Each arm of a small toy quadcopter has a lamp that shines downward, so the pilot can see the craft from below. Please design the window, which also holds the lamp.

Work from the window's centre, x along the arm, heights from the floor, in mm. The opening in the arm's underside is 16.2 x 6.2 with round ends. Inside, a ledge at z 20.2 surrounds it, 18.2 x 8.2 overall; the arm's outer skin there is at about z 18.2. The lamp is a 3 mm LED pointing down, 5.2 long, with a flange 3.8 across and 1 thick at its back. It goes in from above, wired, before the arm is closed. Motor leads pass beside it at y 3 and outward, never lower than z 21.7, and the arm's roof is at z 30. The line may glue but not solder. 400,000 a year.

The piece has to pass light and take glue, so I choose clear polystyrene, injection moulded and parted under its flange.

The window is 16 x 6 mm, 0.1 mm clear of the opening all round, and ends at z 18, about level with the arm's skin. A flange 17.6 x 7.6 x 0.9 mm rests on the ledge and gives the glue its area. It tops out at z 21.1, under the motor leads.

A solid block would be slow to cool and would sink, so I hollow it from above to a 0.9 mm floor and walls of about 1 mm. In the middle stands a post 4.8 mm across at its top, z 24, with a 3.1 mm hole 4.6 mm deep. The LED's flange sits on the post and its dome ends 0.4 mm above the hole's bottom. The light then has only 1.4 mm of plastic to cross.

CAD program (OpenSCAD, mm):

```openscad
// Arm lens.

$fn = 96;

DRAFT = 1;  // degrees
LENS_LENGTH = 16;
LENS_WIDTH = 6;
LENS_BOTTOM = 18;
LENS_SEAT = 20.2;
LED_SEAT = 24;  // for a 3 mm (T-1) LED
LED_HOLE = 3.1;
eps = 0.01;

// A drafted boss or core pin on the z axis, d across at its tip.
module post(d, tip, root, draft = DRAFT) {
    wide = d / 2 + abs(root - tip) * tan(draft);
    translate([0, 0, min(tip, root)])
        cylinder(h = abs(root - tip),
                 r1 = tip < root ? d / 2 : wide,
                 r2 = tip < root ? wide : d / 2);
}

// A drafted core blade with round ends, length x width at its tip.
module slot(length, width, tip, root, draft = DRAFT) {
    hull()
        for (side = [-1, 1])
            translate([side * (length - width) / 2, 0, 0])
                post(width, tip, root, draft);
}

// A straight block with round ends, its bottom edge rounded by r.
module rounded_slot(length, width, height, r) {
    hull()
        for (side = [-1, 1])
            translate([side * (length - width) / 2, 0, 0])
                rotate_extrude()
                    polygon(concat(
                        [[0, height], [0, 0]],
                        [for (i = [0 : 24])
                            let (a = -90 + i * 90 / 24)
                            [width / 2 - r + r * cos(a), r + r * sin(a)]],
                        [[width / 2, height]]
                    ));
}

module lens() {
    difference() {
        union() {
            difference() {
                union() {
                    translate([0, 0, LENS_BOTTOM])
                        rounded_slot(LENS_LENGTH, LENS_WIDTH, LENS_SEAT - LENS_BOTTOM + eps, 0.6);
                    slot(LENS_LENGTH + 1.6, LENS_WIDTH + 1.6, LENS_SEAT, LENS_SEAT + 0.9, draft = 0);
                }
                slot(LENS_LENGTH - 2, LENS_WIDTH - 2, LENS_BOTTOM + 0.9, LENS_SEAT + 1);
            }
            post(4.8, LED_SEAT, LENS_BOTTOM + 0.5);
        }
        translate([0, 0, LED_SEAT - 4.6])
            cylinder(h = 4.6 + eps, r = LED_HOLE / 2);
    }
}

lens();
```
